A wall printer checks its distance from the wall with an optical sensor, 40 g, on an M18 stem 20 mm long with a 24 mm nut. This part holds the sensor beside the chassis, whose upright right side face, as one faces the wall, has two M4 threads, one 18 mm above the other. From the lower thread, the sensor's axis is 210 mm higher and 20 mm out from the face, level and pointing at the wall, and its 26 mm body seats on a plane 14 mm farther from the wall than the threads; it stands at shin height, gets knocked, and must keep its aim. The maker builds 200 a year.

The sensor weighs almost nothing; knocks decide the shape. A flat 3 mm strip, 28 mm wide, would bend sideways easily. Folding a 16 mm lip along it makes an angle, and the lip alone is 16 times as stiff that way (3 × 16³/12 against 28 × 3³/12).

The lip lies square to the sensor's axis, so it also becomes the seat. At the top it widens to an ear that ends 36 mm from the chassis, with an 18.5 mm hole for the M18 stem. The 24 mm nut clears the bend.

Mild steel, laser-cut, countersunk and bent once, suits 200 a year and needs no weld. Two 4.5 mm holes take the M4 screws, but plain ones wouldn't keep the stalk from turning. A knock toward the wall or away from it acts 201 mm above the middle of two screws 18 mm apart, so each must hold 11 times its force. Clamped with about 3 kN, at a friction of 0.2, each holds 600 N, and friction gives way at about 54 N; in plain holes, 0.5 mm of play would then let the stalk tilt by 1.6° and shift the sensor by 5.6 mm. So both holes are countersunk at 90° to 9.2 mm, on the side away from the chassis, for countersunk M4 screws, which centre the stalk and leave it no play. At twice that knock, each countersink takes the other 600 N, a fifth of the 3 kN that would push a head up its 45° slope. The ear's outer corners are rounded to 8 mm, because people brush past them. Powder coat protects the steel.

The part in CadQuery (millimetres):

```python
"""Sensor stalk. x points out from the chassis's side face, y toward the wall, z up.

The origin lies on that face, 210 above the lower thread and 17 farther from the wall.
WALL_SENSOR, STALK_FOOT and STALK_SCREWS count from the machine's middle and the floor.
"""

import cadquery as cq

CLEAR = {3: 3.4, 4: 4.5, 5: 5.5, 6: 6.6, 8: 9}
M4_SINK = 9.2
BASE_W = 384
WALL_SENSOR = (212, 24, 298)
STALK_T, STALK_W, STALK_LIP, STALK_FOOT, STALK_SCREWS, STALK_HEAD = 3, 28, 16, 78, (88, 106), 32
SENSOR_D = 18
BARREL_PLAY = 0.5

STALK_Y = WALL_SENSOR[1] + STALK_T + STALK_W / 2

reach, half = WALL_SENSOR[0] - BASE_W / 2, STALK_HEAD / 2
bend = 2 * STALK_T  # the fold's outer radius

stalk = (
    cq.Workplane("XY", origin=(0, 0, half))
    .moveTo(0, STALK_W)
    .lineTo(0, bend)
    .tangentArcPoint((bend, 0), relative=False)
    .lineTo(STALK_LIP, 0)
    .lineTo(STALK_LIP, STALK_T)
    .lineTo(bend, STALK_T)
    .tangentArcPoint((STALK_T, bend), relative=False)
    .lineTo(STALK_T, STALK_W)
    .close()
    .extrude(STALK_FOOT - WALL_SENSOR[2] - half)
)

ear = (
    cq.Workplane("XY", origin=(STALK_LIP, 0, 0))
    .box(reach + half - STALK_LIP, STALK_T, STALK_HEAD, centered=(False, False, True))
    .edges("|Y and >X")
    .fillet(8)
)

result = (
    stalk.union(ear)
    .copyWorkplane(cq.Workplane("XZ"))
    .pushPoints([(reach, 0)])
    .hole(SENSOR_D + BARREL_PLAY)
    .copyWorkplane(cq.Workplane("YZ", origin=(STALK_T, 0, 0)))
    .pushPoints([(STALK_Y - WALL_SENSOR[1], z - WALL_SENSOR[2]) for z in STALK_SCREWS])
    .cskHole(CLEAR[4], M4_SINK, 90)  # the screws' heads centre the stalk
)
```
